- Job: hold one end of a hardened gear pin, 1.5 m6, in the plastic housing of a small servo. One sits at each end of the pin.
- Load: 115 N sideways at the worse end when the servo stalls, for seconds.
- Housing: its plastic yields near 45 MPa and should see no more than half of that. The bosses are 5.7 mm across, with seats 1.7 mm deep, moulded to suit the bush and widened over the first 0.15 mm at the mouth.
- A steel pinion with a 3 mm hub turns against the exposed face, at up to 3,370 rpm in grease. It must not touch the plastic.
- The pin is dropped in by hand.
- Quantity: 1,000,000 a year, two in each servo.

The seat's widened mouth bears nothing, so the pin alone would press 115 / (1.5 x 1.55) = 49 MPa into the plastic, over its yield. The bush spreads the load. Its outer edge, broken at the buried end, and the seat's widened mouth leave 1.4 mm of the depth to bear. At 3.5 mm across it would bring the pressure only to 115 / (3.5 x 1.4) = 23.5 MPa, 1 MPa over the 22.5 allowed. So it is 3.7 mm across, and its seats are moulded to suit: 115 / (3.7 x 1.4) = 22.2 MPa, with 1.0 mm of boss left round it.

It is 1.8 mm long, so that 0.1 mm stands out of the seat and the pinion's hub runs on metal. Free-cutting brass is a good partner for hardened steel in grease, and turns quickly from bar.

The bore is reamed to 1.52, which lets the pin in by hand with no more than 0.03 mm of play. All edges are broken by 0.15 mm: the outer ones start the bush in its seat, the inner ones guide the pin. Both ends are alike, and one part serves both places.

The part in build123d (millimetres):

```python
"""Pin bush."""

from build123d import *

PIN_BORE = 1.52
BUSH_D = 3.7
BUSH_L = 1.8
BREAK = 0.15


def half_section(points):
    """The half section of a round piece, from (diameter, z) corners."""
    with BuildSketch(Plane.XZ) as section:
        with BuildLine():
            Polyline(*[(d / 2, z) for d, z in points], close=True)
        make_face()
    return section.sketch


with BuildPart() as bush:
    revolve(half_section([
        (PIN_BORE, BREAK), (PIN_BORE + 2 * BREAK, 0), (BUSH_D - 2 * BREAK, 0), (BUSH_D, BREAK),
        (BUSH_D, BUSH_L - BREAK), (BUSH_D - 2 * BREAK, BUSH_L), (PIN_BORE + 2 * BREAK, BUSH_L), (PIN_BORE, BUSH_L - BREAK)]), Axis.Z)

result = bush.part
```
